Background: a prosthetic hand grips with a thumb against two fingers. Each finger has a hard aluminium core and needs a soft, grippy skin. Points are from the finger's pivot, in its plane of motion.

Requirements:
- Core: a plate 4.76 mm thick. It curves from about (7, 24) past (13, 41) and (35, 59) to its end at x = 51.6, y = 62 to 67. The skin must never slip off it.
- The neighbouring finger's core is parallel, 18.3 mm away, middle to middle. The skins must not touch.
- Thumb: a flat pad about 15 mm wide, centred between the fingers, meets both fingertips end-on at x = 53.8. Each tip takes about 48 N and should yield by 1 mm.
- Small objects must not slip between the fingertips.
- A glove slides over it; -5 to 60 °C.
- Two per hand, 1,200 a year.

TPU is soft enough to grip and tough enough to last, and it can be injection-moulded straight over the finished core. It then wraps the core on all sides, but that alone doesn't hold it: TPU doesn't bond to bare aluminium, and the core tapers to its tip with no hole or undercut to lock into, so a glove could drag the skin off with it. Under the skin the core must therefore be left unpainted, grit-blasted and coated with a bonding agent for TPU on aluminium before it goes into the mould.

Along the finger the skin is 8.4 mm wide, which puts 1.8 mm of TPU on each side of the core. At that width the tips would stand 9.9 mm apart. So towards the tip the palm side widens to about 13.2 mm, measured over its rounded edges, and the gap shrinks to about 5. The back stays narrow, which keeps the finger light and easy to glove.

The end is cut off blunt at x = 53.8, so it lands almost flat on the thumb's pad. There is 2.2 mm of TPU in front of the core, but the pad reaches only about 1 mm over each core, so most of the 48 N goes into the TPU beside it, which yields more easily. Its edges are rounded by 1 mm.

The mould parts on the core's middle plane. Both halves are alike and have 3° of draft on back, palm and end.

The model, in build123d:

```python
"""Finger sleeve."""

import functools
import math
from build123d import *

def polar(radius, angle, centre=(0, 0)):
    return centre[0] + radius * math.cos(math.radians(angle)), centre[1] + radius * math.sin(math.radians(angle))


def heading(a, b):
    return math.degrees(math.atan2(b[1] - a[1], b[0] - a[0]))


FINGER_CRANK = polar(14.5, 58)
FINGER_T = 4.76
FINGER_CIRCLES = [(0, 0, 4.5), (5.6, -1.2, 2), (13.6, 5.4, -4), (*FINGER_CRANK, 4.8), (15.3, 19, -4), (19.6, 38.6, -3), (36.4, 53.8, -3),
                  (50.4, 63.4, 1.2), (50.2, 65.4, 1.2), (35, 59.4, 2), (10.7, 41.8, 2), (4.4, 24, 3)]
FINGER_SLEEVE = [((-0.2, 24.4), (14.6, 24.2), 4.2, 4.2, 1.6), ((7.4, 43.7), (18.8, 38), 4.2, 4.5, 1.8), ((33, 62.6), (35.6, 54.8), 4.2, 5.4, 1.8),
                 ((47, 67), (49, 59.2), 4.2, 7, 1.2)]
FINGER_TIP = [((49.8, 68.2), (51.4, 60.4), 4.2, 7.1, 1.2), ((52, 69.2), (53.2, 61.9), 4.2, 7.2, 1.2), ((53.6, 69.7), (54.3, 63.6), 4.2, 7.1, 1.2),
              ((54.8, 69.8), (55.1, 65.4), 4, 6.8, 1.2)]
FINGER_NOSE_X, FINGER_NOSE_R = 53.8, 1  # the blunt end, which lands on the thumb's pad
DRAFT = 3


def closed(arcs):
    """A face bounded by arcs (start, middle, end), with straight lines between them."""
    edges = []
    for (start, middle, end), following in zip(arcs, arcs[1:] + arcs[:1]):
        if math.dist(start, end) > 1e-6:
            edges.append(Edge.make_three_point_arc(start, middle, end))
        if math.dist(end, following[0]) > 1e-6:
            edges.append(Edge.make_line(end, following[0]))
    return Face(Wire(edges))


def cornered(corners):
    """A polygon through (x, y) or (x, y, corner radius)."""
    arcs = []
    for before, (x, y, *radius), after in zip(corners[-1:] + corners, corners, corners[1:] + corners[:1]):
        radius, coming = sum(radius), heading(before, (x, y))
        turn = (heading((x, y), after) - coming + 180) % 360 - 180
        side = math.copysign(90, turn)
        centre = polar(radius, coming + side, polar(-radius * abs(math.tan(math.radians(turn / 2))), coming, (x, y)))
        arcs.append([polar(radius, coming - side + turn * part, centre) for part in (0, 0.5, 1)])
    return closed(arcs)


def belted(circles):
    """The outline that runs anticlockwise round circles (x, y, radius); a negative radius is a hollow."""
    normals = [heading(a, b) - math.degrees(math.acos((a[2] - b[2]) / math.dist(a[:2], b[:2]))) for a, b in zip(circles, circles[1:] + circles[:1])]
    arcs = []
    for (x, y, radius), coming, going in zip(circles, normals[-1:] + normals, normals):
        turn = (going - coming) % 360 if radius >= 0 else -((coming - going) % 360)
        arcs.append([polar(radius, coming + turn * part, (x, y)) for part in (0, 0.5, 1)])
    return closed(arcs)


def sleeve_section(first, second, first_half, second_half, radius):
    """Half of a sleeve's section, on the +z side of its parting, with draft on the back and on the palm."""
    depth, slope = math.dist(first, second), math.tan(math.radians(DRAFT))
    plane = Plane((*first, 0), x_dir=(*polar(1, heading(first, second)), 0), z_dir=(*polar(1, heading(first, second) - 90), 0))
    return plane * cornered([(0, 0), (depth, 0), (depth - second_half * slope, second_half, radius), (first_half * slope, first_half, radius)])


def half_sleeve(shank, tip):
    """One side of a sleeve, still solid: straight from knuckle to knuckle, then a round tip."""
    with BuildPart() as half:
        loft([sleeve_section(*row) for row in shank], ruled=True)
        loft([sleeve_section(*row) for row in shank[-1:] + tip])
    return half.part


@functools.cache
def half_finger():
    with BuildPart() as half:
        add(half_sleeve(FINGER_SLEEVE, FINGER_TIP))
        split(bisect_by=Plane((FINGER_NOSE_X, 0, 0), z_dir=Plane.XZ.from_local_coords(polar(1, DRAFT))), keep=Keep.BOTTOM)
        fillet(half.faces().sort_by(Axis.X)[-1].edges().filter_by(lambda e: e.center().Z > 0.1), FINGER_NOSE_R)
    return half.part


half = half_finger()
core_outline = belted(FINGER_CIRCLES)
core_t = FINGER_T

with BuildPart() as piece:
    add(half)
    mirror(about=Plane.XY)
    extrude(core_outline, core_t / 2, both=True, mode=Mode.SUBTRACT)

result = piece.part
```
